Two rollers carry the front of a mixer drum. They sit on a beam that is set up or down on two upright M12 bolts, and your part holds those bolts.

It joins two frame tubes, 31.75 mm across, whose axes are 295 mm either side of the middle and 404 mm above the floor. The bolts stand 210 mm either side of the middle, heads below, each locked by a nut on top. Each brings 895 N downward from drum and batch. Keep the part itself below 415 mm, since the beam comes down to 429 mm at its lowest setting.

Wet mortar will drop on it, so it must not collect any. Yearly need: 2,000.

Mortar and water must run off, so this is a channel with its web on top and its legs down. It is 50 mm wide and 25 mm high, folded from 3.04 mm S235, and 558 mm long to fit between the tubes.

Each bolt stands 69 mm from a tube's inner face, so the bending moment is 895 N × 69 mm = 62 N m. At the bolt holes the section modulus is about 900 mm³, which gives 69 MPa against a yield of 235.

The web's mid-plane lies level with the tubes' axes, so the ends meet the tubes at their widest point for welding. Its top is then at 405.5 mm.

The two 13 mm holes give the M12 bolts some play and sit in the middle of the web, clear of the bends. They are cut by laser before folding. The member is welded in, then powder coated with the frame.

CAD program (FreeCAD, mm):

```python
"""Cross member."""

import FreeCAD as App
import Part
from FreeCAD import Vector

THICK_SHEET = 3.04
BEND_R = 3.5
UPPER_D = 31.75
RAIL_Y = 295
CHANNEL_W = 50
CHANNEL_H = 25
STUD_Y = 210
STUD_HOLE = 13
CROSS_L = 2 * RAIL_Y - UPPER_D


def rounded_block(width, length, height, z, radius):
    """A block along y from z up, its two long top edges rounded."""
    block = Part.makeBox(width, length, height, Vector(-width / 2, -length / 2, z))
    edges = [
        e
        for e in block.Edges
        if abs(e.CenterOfMass.y) < 1e-6 and e.CenterOfMass.z > z + height / 2
    ]
    return block.makeFillet(radius, edges)


def u_channel(width, height, sheet, length):
    """A folded U along y, its web on z = 0 and its legs down."""
    outer = rounded_block(width, length, height, -height, BEND_R + sheet)
    inner = rounded_block(width - 2 * sheet, length, height - sheet, -height, BEND_R)
    return outer.cut(inner)


holes = [
    Part.makeCylinder(STUD_HOLE / 2, CHANNEL_H + 2, Vector(0, y, -CHANNEL_H - 1))
    for y in (-STUD_Y, STUD_Y)
]

result = u_channel(CHANNEL_W, CHANNEL_H, THICK_SHEET, CROSS_L).cut(holes)
Part.show(result)
```
